An amphibious tracked robot of 34 kg floats on a box-shaped hull. This part is its floor and both sides.

Datum: x forward, y from the centre plane, z up from the floor's underside.
- Outside width 452; rim at z 257.
- Bow plate: upright at x 393, raked inward at 45° below z 94. Transom: upright at x −407, leaning 55° from vertical below z 55.
- Each side: a 40 mm bearing spigot at x −367, z 110, with four M5 screws on a 52 mm circle at 45°; four 15.9 mm frame bosses at x 225 and −232, z 48 and 84.
- Floor: a 101.6 mm tube at x −115, y 0; a 22 mm sounder at x −172, y −52.
- Each track pulls with up to 282 N at its spigot, and with up to 564 N aft at its frame bosses. Reinforcement is added inside at the drives and bosses.
- Watertight in silty fresh water; 30 a year.

Floor and sides come from one laser-cut blank with two folds, so the lower corners, which scrape over stones, have no seam to leak. Thirty a year would not repay a mould. 5052 folds and welds well and resists fresh water. At 1.9 mm it is thick enough to weld all round, while the added reinforcement shares the track loads.

The inside bend radius is 2 mm. The floor ends square, at x −334 and 303, up to the top of the bends. Only above them do the sides follow the rakes, so each fold line has a clean end. The sides' corners at the knuckles are rounded to 3.9 mm, to match the folded end plates.

All openings are cut in the flat. The spigot, tube and sounder holes are 0.3 mm over size, and the boss holes are 16 mm, just enough to locate each piece for welding or sealing.

CAD program (FreeCAD, mm):

```python
"""Hull shell. Floor and both sides; z = 0 is the hull's bottom.
The heights among the constants are measured from the ground, HULL_BOTTOM = 40 below it."""

import math
import FreeCAD as App
import Part
from FreeCAD import Vector

SHEET = 1.9
BEND_R = 2.0
CLEAR = {3: 3.4, 4: 4.5, 5: 5.5, 6: 6.6}
DECK_Z = 356
DOME_X = -115
HULL_STERN, HULL_BOW, HULL_HALF, HULL_BOTTOM, HULL_TOP = -407, 393, 226, 40, 297
FLOOR_Z = HULL_BOTTOM + SHEET
BOW_RAKE = (134, 45)  # height of the knuckle, and lean below it: both ends of the hull lie inside the tracks' ramps
STERN_RAKE = (95, 55)
SOUNDER_AT = (-172, -52)
PANEL_D = 22
SPROCKET = (-367, 150)
AXLE_BOSS_HOLE = 16
POST_XS, POST_BOLT_ZS = (225, -50, -232), (124, 88)
RIB_XS = POST_XS[::2]
FRAME_BOLTS = [(x, z) for z in POST_BOLT_ZS for x in RIB_XS]
HOUSING_SPIGOT = 40
HOUSING_BOLTS = 52
WELL_D = 101.6


def polar(radius, degrees):
    return radius * math.cos(math.radians(degrees)), radius * math.sin(math.radians(degrees))


def bolt_circle(d, start=45):
    return [polar(d / 2, start + 90 * i) for i in range(4)]


def trough(half, bottom, top, radius):
    """A block along the hull, a little longer than it, with its two lower long edges rounded."""
    block = Part.makeBox(HULL_BOW - HULL_STERN + 2, 2 * half, top - bottom, Vector(HULL_STERN - 1, -half, bottom))
    edges = [e for e in block.Edges if e.BoundBox.XLength > 1 and e.CenterOfMass.z < bottom + 0.01]
    return block.makeFillet(radius, edges)


def rake_run(rake, z):
    """How far a raked end's outer face lies inside its knuckle, at the height z."""
    knuckle, lean = rake
    return (knuckle - z) * math.tan(math.radians(lean))


def on_side(x, z):
    """The point beside the hull at x and the height z above the ground."""
    return Vector(x, -HULL_HALF - 1, z - HULL_BOTTOM)


across = Vector(0, 2 * (HULL_HALF + 1), 0)

height = HULL_TOP - HULL_BOTTOM
channel = trough(HULL_HALF, 0, height, BEND_R + SHEET).cut(trough(HULL_HALF - SHEET, SHEET, height + 1, BEND_R))

bilge = FLOOR_Z + BEND_R
heel, toe = HULL_STERN + rake_run(STERN_RAKE, bilge), HULL_BOW - rake_run(BOW_RAKE, bilge)
knuckles = [(HULL_BOW, BOW_RAKE[0]), (HULL_STERN, STERN_RAKE[0])]
outline = [(heel, bilge), (heel, 0), (toe, 0), (toe, bilge), knuckles[0], (HULL_BOW, DECK_Z), (HULL_STERN, DECK_Z), knuckles[1]]
points = [on_side(x, z) for x, z in outline]
profile = Part.Face(Part.makePolygon(points + points[:1])).extrude(across)
knuckle_mids = [on_side(x, z) + across * 0.5 for x, z in knuckles]
profile = profile.makeFillet(
    BEND_R + SHEET,
    [e for e in profile.Edges if any(e.CenterOfMass.distanceToPoint(p) < 0.01 for p in knuckle_mids)],
)

side_holes = [(SPROCKET, HOUSING_SPIGOT / 2 + 0.15)]
side_holes += [((SPROCKET[0] + x, SPROCKET[1] + z), CLEAR[5] / 2) for x, z in bolt_circle(HOUSING_BOLTS)]
side_holes += [(p, AXLE_BOSS_HOLE / 2) for p in FRAME_BOLTS]
holes = [Part.makeCylinder(r, across.Length, on_side(x, z), Vector(0, 1, 0)) for (x, z), r in side_holes]

floor_holes = [((DOME_X, 0), WELL_D / 2 + 0.15), (SOUNDER_AT, PANEL_D / 2 + 0.15)]
holes += [Part.makeCylinder(r, 4 * SHEET, Vector(x, y, -2 * SHEET)) for (x, y), r in floor_holes]

result = channel.common(profile).cut(holes)
Part.show(result)
```
